Six photomasks lie one above another in a pod, and this right-hand wall carries one edge of each, 0.32 × 9.81 / 2 = 1.6 N, and guides it as a pick slides it in or out at the front. Taking the middle of the door's top as datum (x right, y back, z up), the masks are 152 mm square, 6.35 mm thick with 0.4 mm chamfers, centred on x = 0 and y = 9.6 mm, with undersides at z = 21 mm and every 19.05 mm above; they may be touched only at their edges and have 0.8 mm side play in all. The wall stands on the door, where two 4 mm dowels at (80, -5) and (80, 72) rise 4 mm and two M3 screws come up at (80, 10) and (80, 60), and carries a top plate at z = 138.3 mm, held by three M2.5 screws at x = 83 mm and y = -25, 15 and 55 mm, while a shell slides down past it with faces at x = 94 and y = -51 mm and a corner post from y = 85 mm; 100 a year, dissipative, for ISO class 5 and wiping with deionised water.

Edge contact decides the ledges. They slope inward by 8°, so a mask rests on its chamfered edge, and at the ledge's tip, 6.1 mm further in, the gap is 6.1 × tan 8° = 0.86 mm.

The wall is milled in one piece from dissipative polycarbonate plate. Its inner face stands at x = 76.4 mm, which gives 0.4 mm play on this side, and runs the full height of each slot, so a tilted mask can't slip over it. Towards the mouth it opens by 20° over the first 32 mm and steers the mask in. The shelves' round noses fall 4 mm to catch a mask that comes in low. Shelves 6 mm thick leave 19.05 - 6 - 6.35 = 6.7 mm above each mask.

Below the lowest ledge the foot is solid, with room for the dowels and two M3 threads. Three M2.5 threads in the upper edge take the top plate. The outer face at x = 92 mm and the front at y = -49 mm both clear the shell by 2 mm.

CAD program (FreeCAD, mm):

```python
"""Cassette right. x and y are from the door's middle, z from its top. The wall guides a mask over the whole height of its slot."""

import math
import FreeCAD as App
import Part
from FreeCAD import Vector

DOWEL_D = 4
DOWEL_SOCKET = 4.5
MASK = 152
MASK_EDGE = 0.4
NEST = 152.8  # mask nest 152
CASSETTE_W, CASSETTE_FRONT, CASSETTE_REAR = 184, -49, 78
SIDE_T = 4
SLOTS, SLOT_PITCH, FIRST_SLOT = 6, 19.05, 21
LEDGE_ZS = [FIRST_SLOT + k * SLOT_PITCH for k in range(SLOTS + 1)]  # the last shelf holds no mask; it stiffens the wall's upper edge, on which the top plate lies
LEDGE_X, LEDGE_T, CREST_H = 69.5, 6, 3  # a shelf's tip, its thickness under the mask, and the rise of its profile before the sloping ledge is cut
LEDGE_SLOPE, LEDGE_TOUCH = 8, MASK / 2 - MASK_EDGE  # the ledges fall inward, so that a mask lies on its chamfered edges only
FLARE = 20  # the slots' side walls open towards the mouth and steer a mask in
MOUTH_X = CASSETTE_W / 2 - SIDE_T
FLARE_END = CASSETTE_FRONT + (MOUTH_X - NEST / 2) / math.tan(math.radians(FLARE))
CASSETTE_H = LEDGE_ZS[-1] + CREST_H
LEAD_L, LEAD_LAND, LEAD_R, RAMP_L, RAMP_R = 10, 2, 1, 40, 20  # the shelves' noses, and the foot's ramp
LID_SCREW_X, LID_SCREW_YS = 83, (-25, 15, 55)
SIDE_FOOT_X = 80
SIDE_SCREWS = [(SIDE_FOOT_X, y) for y in (10, 60)]
SIDE_DOWELS = [(SIDE_FOOT_X, y) for y in (-5, 72)]  # they set the width of the nest
TAPPED = {2.5: 9, 3: 10, 4: 14, 5: 15}  # depth of a blind hole by its thread
PLASTIC_M3 = 11  # depth of the M3 holes in the ends of posts and cassette walls
RUN = 0.05


def ledge_rise(x):
    """The height of a ledge over its mask's underside."""
    return (x - LEDGE_TOUCH) * math.tan(math.radians(LEDGE_SLOPE))


def side_point(y, z):
    """A point of a shelf's profile, with y from the cassette's front."""
    return Vector(LEDGE_X, CASSETTE_FRONT + y, z)


def round_edge(solid, y, z, radius):
    """Rounds the edge along x that runs through a point of the profile."""
    p = side_point(y, z)
    edges = [e for e in solid.Edges
             if abs(e.CenterOfMass.y - p.y) < 1e-4 and abs(e.CenterOfMass.z - p.z) < 1e-4]
    return solid.makeFillet(radius, edges)


def shelves(rear=CASSETTE_REAR):
    """The foot and the shelves of a cassette wall, seen from the side."""
    depth = rear - CASSETTE_FRONT
    width = Vector(MOUTH_X - LEDGE_X, 0, 0)

    points = [(0, 0), (depth, 0), (depth, FIRST_SLOT + CREST_H), (RAMP_L, FIRST_SLOT + CREST_H), (0, LEAD_LAND), (0, 0)]
    foot = Part.Face(Part.makePolygon([side_point(y, z) for y, z in points])).extrude(width)
    foot = round_edge(foot, RAMP_L, FIRST_SLOT + CREST_H, RAMP_R)
    foot = round_edge(foot, 0, LEAD_LAND, LEAD_R)

    # its round nose leads the mask in
    points = [(0, LEAD_LAND - LEDGE_T), (0, -LEDGE_T), (depth, -LEDGE_T), (depth, CREST_H), (LEAD_L, CREST_H)]
    outline = Part.makePolygon([side_point(y, z) for y, z in points])
    drop = CREST_H - (LEAD_LAND - LEDGE_T)
    nose_r = (LEAD_L**2 + drop**2) / (2 * drop)  # level where it meets the crest
    half = math.atan2(drop, LEAD_L)  # half of the arc's angle
    nose = Part.Arc(
        side_point(LEAD_L, CREST_H),
        side_point(LEAD_L - nose_r * math.sin(half), CREST_H - nose_r * (1 - math.cos(half))),
        side_point(0, LEAD_LAND - LEDGE_T),
    ).toShape()
    shelf = Part.Face(Part.Wire(outline.Edges + [nose])).extrude(width)
    shelf = round_edge(shelf, 0, -LEDGE_T, LEAD_R)

    return [foot] + [shelf.translated(Vector(0, 0, z)) for z in LEDGE_ZS[1:]]


# the ledges that the masks lie on
points = [(LEDGE_X, ledge_rise(LEDGE_X)), (MOUTH_X, ledge_rise(MOUTH_X)), (MOUTH_X, CREST_H), (LEDGE_X, CREST_H), (LEDGE_X, ledge_rise(LEDGE_X))]
ledge = Part.Face(Part.makePolygon([Vector(x, CASSETTE_REAR, z) for x, z in points]))
ledge = ledge.extrude(Vector(0, -2 * CASSETTE_REAR, 0))
comb = Part.makeCompound(shelves()).cut([ledge.translated(Vector(0, 0, z)) for z in LEDGE_ZS])

# the wall
points = [(MOUTH_X, CASSETTE_FRONT), (CASSETTE_W / 2, CASSETTE_FRONT), (CASSETTE_W / 2, CASSETTE_REAR), (NEST / 2, CASSETTE_REAR), (NEST / 2, FLARE_END), (MOUTH_X, CASSETTE_FRONT)]
wall = Part.Face(Part.makePolygon([Vector(x, y, 0) for x, y in points])).extrude(Vector(0, 0, CASSETTE_H))
side = wall.multiFuse(comb.Solids).removeSplitter()

holes = [Part.makeCylinder(2.5 / 2, TAPPED[2.5], Vector(LID_SCREW_X, y, CASSETTE_H), Vector(0, 0, -1)) for y in LID_SCREW_YS]  # M2.5
holes += [Part.makeCylinder(3 / 2, PLASTIC_M3, Vector(x, y, 0)) for x, y in SIDE_SCREWS]
holes += [Part.makeCylinder((DOWEL_D + 2 * RUN) / 2, DOWEL_SOCKET, Vector(x, y, 0)) for x, y in SIDE_DOWELS]
side = side.cut(holes)

result = side
Part.show(result)
```
